- Keeps a track belt from running off the inner side of its toothed wheel.
- The wheel centres it on a spigot of 75.96 mm diameter, 2 mm long. The wheel's toothed face lies against it and has six M3 threads, 6.5 deep, on a 90 mm circle.
- The belt's teeth sit on a radius of 53.9; its black back ends at 56.5, and the soft tread on top runs out to 62.5.
- The tread meets the floor, and the ring must stay at least 4 mm above it.
- The robot's side wall stands 7 mm from the wheel's toothed face and doesn't turn. Nothing may touch it.
- Sideways push of the belt when the robot turns: up to 116 N.
- It comes off whenever a belt is changed. Dust, oil and splashes.
- Yearly need: 80.

This is a plain ring, so I turn and part it from 6061 tube and drill it on the mill. Tube saves boring out the middle.

The outside is 114.3 mm in diameter, a radius of 57.15. That covers the whole toothed belt and 0.65 mm more, yet stays 5.3 mm above the floor. A larger ring would only come closer to it.

At 3 mm thick it leaves 4 mm to the side wall. The six screws are countersunk, so their heads lie flush on that side. The countersink takes 1.66 mm of the thickness, and the rest is a straight hole. Shared among six screws, the belt's 116 N is small.

The 76 mm bore has 0.04 mm of play on the spigot and a 0.5 mm chamfer on the wheel's side, so the ring finds its seat easily. The outer edges are broken by 0.3 mm, as both belt and hands touch them.

CAD program (CadQuery, mm):

```python
"""Wheel flange. Its side toward the robot's wall lies on z = 0, and the wheel's toothed face on z = 3."""

import cadquery as cq

LEAD = 0.5  # lead-in of bores, spigots and shaft ends
BREAK = 0.3  # broken edge
CLEAR = {2.5: 2.9, 3: 3.4, 4: 4.5, 6: 6.6}  # clearance holes by thread
SINK = {2.5: 5.6, 3: 6.72, 4: 8.96}  # countersinks for ISO 10642
WHEEL_D = 114.3
INNER_FLANGE = 3
SPIGOT_D = 76
FLANGE_CIRCLE = 90
FLANGE_SCREWS = 6

# A ring of its own, so that the cutter reaches the drive wheel's grooves
flange = (
    cq.Workplane("XZ")
    .polyline([
        (SPIGOT_D / 2, 0),
        (WHEEL_D / 2 - BREAK, 0),
        (WHEEL_D / 2, BREAK),
        (WHEEL_D / 2, INNER_FLANGE - BREAK),
        (WHEEL_D / 2 - BREAK, INNER_FLANGE),
        (SPIGOT_D / 2 + LEAD, INNER_FLANGE),
        (SPIGOT_D / 2, INNER_FLANGE - LEAD),
    ])
    .close()
    .revolve(360, (0, 0), (0, 1))
    .faces("<Z")
    .workplane(origin=(0, 0, 0))
    .polarArray(FLANGE_CIRCLE / 2, 30, 360, FLANGE_SCREWS)
    .cskHole(CLEAR[3], SINK[3], 90)
)

result = flange
```
